Behind a small machine's column, a box gathers its leads and houses a 100 V spark circuit. Design the lower part; a U-shaped cover, 113 mm long inside, closes the top and both ends. Five a year.

Heights are from the box's underside; y is from its middle.
- Front: it is screwed to the edge of an iron plate, M4 at y ±30, height 12. The plate's top is at 19. Above it enter three M20 cable glands with 24 mm nuts.
- Rear: five M15 sockets with 18 mm flanges, and an M4 earth stud.
- Inside: a circuit board 38 x 92 mm on four standoffs, at ±14 and ±41 mm.
- The cover's inside top is at 48.5. One M3 screw at each end, at height 12, must find a thread.
- All metal must be earthed.

Every lead enters at front or rear, so those two walls belong to the tray, and the cover can come off without disturbing a lead. The tray is laser-cut from 1.52 mm steel, folded and powder-coated. Steel can be earthed at one stud and takes pressed-in nuts and standoffs. But the coat insulates: coated all over, the tray gives the cover no sure path to earth, with 100 V inside. So the threads, the whole outer face of both end tabs and a 12 mm circle round the stud on the outside are masked before coating and stay bare. The cover's designer is asked to mask its inside too, in the middle of each end, 28 mm wide and 20 mm up from the lower edge, so that its two screws clamp bare steel to bare steel. A smear of contact grease keeps rust off the bare faces.

It is 54 mm deep, enough for the board and the backs of glands and sockets. The walls are 48.5 mm high and meet the cover's top. Glands and sockets sit at height 34. The glands are 26 mm apart for their 24 mm nuts and clear the iron plate by 3 mm; the sockets are 21 mm apart.

The M4 holes go through both walls, so a key reaches the front screws from behind. At each end a tab 24 mm wide and 18 mm high holds a pressed-in M3 nut for the cover. Reliefs of 2 mm beside the tabs keep the bends from tearing. The tabs are folded first, then the walls.

The model, in build123d:

```python
"""Box tray."""

from build123d import *

UP = (0, 0, 1)
DOWN = (0, 0, -1)
BACK = (1, 0, 0)
FRONT = (-1, 0, 0)
FAR = (0, 1, 0)
ORIGIN = (0, 0, 0)
CUT = Mode.SUBTRACT
STANDING = (Align.CENTER, Align.CENTER, Align.MIN)


def pm(half, middle=0):
    return (middle - half, middle + half)


def row(first, pitch, count):
    return tuple(first + pitch * k for k in range(count))


def grid(*axes):
    xs, ys, zs = (a if isinstance(a, tuple) else (a,) for a in axes)
    return [(x, y, z) for x in xs for y in ys for z in zs]


CLEARANCE = {2: 2.4, 2.5: 2.9, 3: 3.4, 4: 4.5, 5: 5.5, 6: 6.6, 8: 9}
COUNTERBORE = {3: 6.5, 4: 8.2, 5: 10, 6: 11, 8: 15}
SUNK_HEAD = 2.24  # ISO 10642, times the thread
BOX_L, BOX_W, BOX_H, BOX_T = 54, 116, 50, 1.52
BOX_TAB_W, BOX_TAB_H, BOX_SCREW_Z, BOX_RELIEF = 24, 18, 12, 2
BOX_TAB_Y, BOX_WALL_Y = BOX_W / 2 - BOX_T, BOX_W / 2 - 2 * BOX_T
BOX_HOLE_Y, SOCKET_Y, GLAND_Y, SOCKET_Z = pm(30), row(-42, 21, 5), (-26, 0, 26), 34
SOCKET_D, GLAND_D = 15, 20  # M15 x 1 panel sockets, M20 x 1.5 glands
BOARD_HOLES = (pm(14), pm(41))
STANDOFF_D = 4.2
EARTH_STUD_D = 4


def block(xs, ys, zs, r=0, about=Axis.Z, mode=Mode.ADD):
    """A box between limits, its edges along one axis rounded."""
    with BuildPart(mode=Mode.PRIVATE) as box:
        with Locations(tuple(sum(limits) / 2 for limits in (xs, ys, zs))):
            Box(*(abs(b - a) for a, b in (xs, ys, zs)))
        if r:
            fillet(box.edges().filter_by(about), r)
    add(box.part, mode=mode)


def facing(point, way):
    return Plane(point, z_dir=way).location


def pegs(d, length, points=(ORIGIN,), way=UP, mode=Mode.ADD):
    with Locations(*(facing(p, way) for p in points)):
        Cylinder(d / 2, length, align=STANDING, mode=mode)


def drilled(d, depth, points, way=DOWN):
    pegs(d, depth, points, way, CUT)


def sink(mouth, d, points, way):
    with Locations(*(facing(p, way) for p in points)):
        Cone(mouth / 2, d / 2, (mouth - d) / 2, align=STANDING, mode=CUT)


def bolt_holes(m, depth, points, way=DOWN, counterbore=0, sunk=False):
    drilled(CLEARANCE[m], depth, points, way)
    if counterbore:
        drilled(COUNTERBORE[m], counterbore, points, way)
    if sunk:
        sink(SUNK_HEAD * m, CLEARANCE[m], points, way)


def channel(plane, width, height, length, mode=Mode.ADD):
    """A U of the box's sheet, bent at one thickness."""
    with BuildSketch(plane, mode=Mode.PRIVATE) as section:
        with Locations((0, height)):
            RectangleRounded(width, 2 * height, 2 * BOX_T)
            RectangleRounded(width - 2 * BOX_T, 2 * (height - BOX_T), BOX_T, mode=CUT)
            Rectangle(width, height, align=(Align.CENTER, Align.MIN), mode=CUT)
    extrude(section.sketch, length / 2, both=True, mode=mode)


with BuildPart() as p:
    channel(Plane.XZ, BOX_L, BOX_H - BOX_T, 2 * BOX_WALL_Y)
    for y in pm(BOX_WALL_Y):
        block(pm(BOX_TAB_W / 2 + BOX_RELIEF), pm(BOX_T + 1, y), (0, BOX_T), mode=CUT)
    channel(Plane.YZ, 2 * BOX_TAB_Y, BOX_TAB_H, BOX_TAB_W)  # the tabs' outer faces are masked from the coat, to earth the cover
    drilled(STANDOFF_D, BOX_W, [(0, -BOX_W / 2, BOX_SCREW_Z)], FAR)
    bolt_holes(4, BOX_L, grid(-BOX_L / 2, BOX_HOLE_Y, BOX_SCREW_Z), BACK)  # the rear pair lets the key through
    drilled(GLAND_D + 0.5, BOX_T, grid(-BOX_L / 2, GLAND_Y, SOCKET_Z), BACK)
    drilled(SOCKET_D + 0.5, BOX_T, grid(BOX_L / 2, SOCKET_Y, SOCKET_Z), FRONT)
    drilled(STANDOFF_D, BOX_T, grid(*BOARD_HOLES, 0), UP)
    drilled(EARTH_STUD_D, BOX_T, [(BOX_L / 2, 0, BOX_SCREW_Z)], FRONT)  # masked 12 mm round on the outside

result = p.part
```
